- Shuts dust out from round an encoder's glass disc, and holds the lamp that shines through it.
- Sits on a metal floor, height 0, round a hub 29 across at its foot. Two M3 screws at radius 19.5, at 0° and 180°.
- Disc: 46 across, underside at height 24.5, turning at 3000 rpm; its track is at radius 20.
- Lamp: at radius 20 and 270°, facing up, its rim at height 17. Can 4.7 across and 5.5 long, rim 5.4; two wires below, 2.54 apart, lead outward.
- A circuit board closes the top at height 29.3, but for a hole 10 across in its middle, where the head of the disc's screw turns, 5.5 across. The board must be free to shift when it is set. Its sensor, hanging below it, reaches 24.6 out.
- Three posts leave a circle of 54.5 free.
- About 97 °C; 12,000 a year.

The lamp needs a seat in the air and the disc needs a wall round it; one moulding gives both. PBT-GF30 stays stiff at 97 °C and insulates the lamp's wires.

The cup is 54 across with 1.6 mm walls, which leaves about 2.3 mm round the disc. It is 29 high and stops 0.3 below the board. The board can then be shifted while it is set, and only a narrow gap is open to dust at the wall. The ring doesn't close the hole in the board's middle, where 2.25 mm stays open round the screw's head. To shut dust out there too, a cap must be glued over the hole on top of the board, with 1 mm of room above the head.

At 270° a tower joins the wall and rises to 23.5, 1 mm under the disc. It is open from below, so the lamp goes in up to its rim and is glued, and a step in the bore sets its height. A 3.7 hole above lets the light out. A slot 4.4 wide and 5 high leads the wires out at the floor.

Walls lean by 1° and bores by half a degree, so the piece leaves its mould.

The part in CadQuery (millimetres):

```python
"""Dust ring. Closes the room round the disc and holds the light source under its track; z = 0 lies on the housing."""

import math
import cadquery as cq

CORE_DRAFT = 3
CLEAR = {3: 3.4, 4: 4.5, 5: 5.5, 8: 9}
REAR_END = 145
HOUSING_T = 4
HOUSING_HUB_D = 28
POST_ANGLE = 0
TRACK_R = 20
RING_Z, RING_D, RING_WALL, RING_GAP, RING_SCREW_AT = REAR_END + HOUSING_T, 54, 1.6, 0.3, 19.5
LAMP_D = 4.7
LAMP_L = 5.5
LAMP_Z = 166
LAMP_RIM_D, LAMP_RIM_T = 5.4, 0.4
BOARD_Z = 178.3
WIRE_SLOT_W = 4.4
WIRE_SLOT_H = 5


def tan(degrees):
    return math.tan(math.radians(degrees))


def polar(r, degrees):
    return r * math.cos(math.radians(degrees)), r * math.sin(math.radians(degrees))


def ring_of(pcd, count, first):
    return [polar(pcd / 2, first + 360 * k / count) for k in range(count)]


RING_HOLES = ring_of(2 * RING_SCREW_AT, 2, POST_ANGLE)

high, r, seat = BOARD_Z - RING_GAP - RING_Z, RING_D / 2, LAMP_Z - RING_Z
lean = high * tan(1)
ring = (
    cq.Workplane("XZ")
    .polyline([(HOUSING_HUB_D / 2 + 1.5, 0), (r - lean, 0), (r, high), (r - RING_WALL, high),
               (r - RING_WALL - lean, RING_WALL), (HOUSING_HUB_D / 2 + 1.5, RING_WALL)])
    .close()
    .revolve(360, (0, 0, 0), (0, 1, 0))
    .edges("%CIRCLE")
    .filter(lambda e: e.Center().z < RING_WALL + 0.1 and e.radius() > TRACK_R)
    .fillet(0.8)
)

# the tower is open below for the lamp, which goes in up to its rim, and slotted for its wires
tower_w = LAMP_D + 2 * RING_WALL + 0.6
tower = (
    cq.Workplane("XY", origin=(0, -TRACK_R - LAMP_D, RING_WALL / 2))
    .slot2D(2 * LAMP_D + tower_w, tower_w, 90)
    .extrude(seat + LAMP_L + 1 - RING_WALL / 2, taper=1)
    .intersect(cq.Workplane("XY").circle(r - RING_WALL / 2).extrude(high))
)
ring = ring.union(tower)

for d, deep in ((LAMP_RIM_D + 0.2, seat + LAMP_RIM_T), (LAMP_D + 0.1, seat + LAMP_L + 0.2)):
    ring = ring.cut(
        cq.Workplane("XY", origin=(0, -TRACK_R, 0)).circle(d / 2 + deep * tan(0.5)).extrude(deep, taper=0.5)
    )

ring = ring.cut(
    cq.Workplane("XY", origin=(0, -r, 0))
    .rect(WIRE_SLOT_W, 2 * (r - TRACK_R))
    .extrude(WIRE_SLOT_H, taper=CORE_DRAFT)
)
ring = ring.cut(cq.Workplane("XY", origin=(0, -TRACK_R, 0)).circle(LAMP_D / 2 - 0.5).extrude(high))
ring = ring.cut(cq.Workplane("XY").pushPoints(RING_HOLES).circle(CLEAR[3] / 2).extrude(high))

result = ring
```
